The innermost blade of a cryopump's front baffle stops water vapour and room-temperature radiation on their way to a colder array behind it, while other gases slip past. It is carried by a flat copper cross, 3 mm thick with four 5 mm arms, whose top face is the datum. The cross is solid out to 5.6 mm from the axis. The next ring's foot starts at 14.5 mm radius on the datum, and its blade leaves the foot at 17 mm radius. Seen along the axis, no gap may show between the cross's centre and that blade. The ring runs at 65 to 80 K, takes up to 0.4 W of radiation and passes it to the cross. Four hundred are needed each year.

The ring has to cover from 5.6 to 17 mm radius and still let gas through, so it is a cone and not a disc. A flat foot starts at 5.5 mm radius, just inside the solid centre of the cross. From 8 mm a blade rises at 45° and ends at 17.4 mm, over the start of the next blade. At the next ring's foot it is already about 6 mm up, and gas passes through that opening.

The sheet is 0.6 mm OFHC copper, which carries 0.4 W easily over so short a way. The ring is spun, with a 2 mm corner between foot and blade. The foot keeps about 1.7 mm of flat width for solder on the cross. It is nickel-plated after soldering, so the joint is covered too.

The part in OpenSCAD (millimetres):

```openscad
// Louver ring A. z = 0 is the foot's upper face, 0.6 above the top face of the cross.

$fn = 180;

fin_t = 0.6;
fin_corner = 2;
louver_r = 8;
louver_pitch = 9;
louver_lip = 2.5;  // width of the foot, from its hole to the corner with the blade

blade_angle = 45;
arc_steps = 16;

k = 0;
corner = fin_corner;
thickness = fin_t;

// A foot and a 45-degree blade; each blade ends over the foot of the next.
// The line runs at distance d below the blade's upper face, with a rounded bend.
function louver_line(k, d = 0) =
    let (
        r = louver_r + k * louver_pitch,
        bend_x = r - corner * tan(blade_angle / 2)
    )
    concat(
        [[r - louver_lip, -d]],
        [for (i = [0 : arc_steps])
            let (a = -90 + blade_angle * i / arc_steps)
            [bend_x + (corner + d) * cos(a), corner + (corner + d) * sin(a)]],
        [[r + louver_pitch + d * sin(blade_angle),
          louver_pitch - d * cos(blade_angle)]]
    );

function reversed(points) = [for (i = [len(points) - 1 : -1 : 0]) points[i]];

module louver_ring(k) {
    rotate_extrude()
        polygon(concat(louver_line(k, thickness), reversed(louver_line(k))));
}

louver_ring(k);
```
